- Joins a quick-release wrist to a printed forearm shell, and is the visible ring between them.
- Datum: the shell's end face, 54 mm across; "up" is toward the hand.
- Shell bore: 49.1 mm, 17 mm deep. Below that the shell widens to about 52 mm.
- Coupling cup: 42.5 mm across, from 15 mm below the datum to 9 mm above. Three plungers stand 9 mm out of its bottom, within 16.5 mm of the axis.
- Retaining ring over the cup: 47.9 mm across, from 3 to 14 mm up.
- Three M2.5 button-head screws hold ring and cup, 6.2 mm up and 120° apart.
- Release button: 7 mm across, 9.75 mm up, 47° from one screw. Its face is 26 mm from the axis, and a fingertip presses it 1.9 mm inward. It must not be knocked by accident.
- A latch spring pushes outward with up to 9 N, opposite the button.
- Loads: 152 N pull, 500 N push, 18 N m bending. Sweat and knocks.
- 500 a year.

Nearly all of this piece is round, so it is turned from 6061 aluminium. The button's notch and the screw holes are then milled, and it is anodised black against sweat.

A 48.6 mm spigot goes 17 mm into the shell and leaves 0.25 mm all round for adhesive. Two grooves, 0.8 mm deep, key the bond. The 53 mm flange stands on the shell's end, so the 500 N push doesn't load the glue.

Inside, the bore steps from 48 to 42.6 mm, and the retaining ring stands on that step. A 2 mm lip at the bottom carries the cup. Its 38 mm opening lets the plungers through.

The outer face lies at 26.5 mm radius, half a millimetre proud of the button, so a flat surface can't press it home. An 11 mm notch with a bevel lets a fingertip in. The screw heads get flat seats, 0.4 mm deep.

The part in CadQuery (millimetres):

```python
"""Wrist collar. z points up to the hand, from the collar's top face; the shell's end face is at z = -14."""

import cadquery as cq

LATCH_Z = -5
LATCH_T = 1.5
COLLAR_D, COLLAR_H, COLLAR_SPIGOT, COLLAR_END, COLLAR_GROOVES = 53, 14, 48.6, -31, (-20, -26)
RING_D = 48
RING_END = -11
CUP_D = 42.6
CUP_END = -29
COLLAR_SCREWS, COLLAR_SCREW_Z, COLLAR_SCREW_SEAT = (-58, 62, 182), -7.8, 26.1
RELEASE_ANGLE = -15
RELEASE_NOTCH = 11


def turn(body, angle):
    """Turns a body about z."""
    return body.rotate((0, 0, 0), (0, 0, 1), angle)


LATCH_MID = LATCH_Z + LATCH_T / 2
COLLAR_OUTSIDE = [(COLLAR_SPIGOT / 2 - 0.6, COLLAR_END), (COLLAR_SPIGOT / 2, COLLAR_END + 1), (COLLAR_SPIGOT / 2, -COLLAR_H), (COLLAR_D / 2, -COLLAR_H),
                  (COLLAR_D / 2, -1.2), (COLLAR_D / 2 - 1.2, 0)]
COLLAR_INSIDE = [(RING_D / 2 + 0.3, 0), (RING_D / 2, -0.3), (RING_D / 2, RING_END), (CUP_D / 2, RING_END), (CUP_D / 2, CUP_END), (19, CUP_END), (19, COLLAR_END)]


def button_notch():
    return (
        cq.Workplane("XZ", origin=(0, -22, 0))
        .center(0, (LATCH_MID + 6) / 2)
        .slot2D(6 - LATCH_MID + RELEASE_NOTCH, RELEASE_NOTCH, 90)
        .extrude(6)
    )


NOTCH_BEVEL = RELEASE_NOTCH / 2 + 1.2  # half its width at the collar's face
BEVEL_POINT = (0, NOTCH_BEVEL - COLLAR_D / 2, LATCH_MID)  # where its flanks would meet

collar = (
    cq.Workplane("XZ")
    .polyline(COLLAR_OUTSIDE + COLLAR_INSIDE)
    .close()
    .revolve(360, (0, 0), (0, 1))
)

# bond grooves
for z in COLLAR_GROOVES:
    collar = collar.cut(
        cq.Workplane("XY", origin=(0, 0, z)).circle(30).circle(COLLAR_SPIGOT / 2 - 0.8).extrude(2)
    )

# release notch, with a bevel round its lower end and up its flanks
bevel_h = NOTCH_BEVEL + 1
bevel_end = (
    cq.Workplane("YZ", origin=BEVEL_POINT)
    .polyline([(0, 0), (-bevel_h, 0), (-bevel_h, bevel_h)])
    .close()
    .revolve(360, (0, 0), (1, 0))
)
bevel_flanks = (
    cq.Workplane("XY", origin=BEVEL_POINT)
    .polyline([(0, 0), (-10, -10), (10, -10)])
    .close()
    .extrude(10)
)
for cutter in (button_notch(), bevel_end, bevel_flanks):
    collar = collar.cut(turn(cutter, RELEASE_ANGLE))

# screw holes with flat seats for the heads
seat = cq.Workplane("YZ", origin=(COLLAR_SCREW_SEAT, 0, COLLAR_SCREW_Z))
head = seat.circle(5 / 2).extrude(1)
shank = seat.circle(2.7 / 2).extrude(-2.8)
for angle in COLLAR_SCREWS:
    collar = collar.cut(turn(head, angle)).cut(turn(shank, angle))

result = collar
```
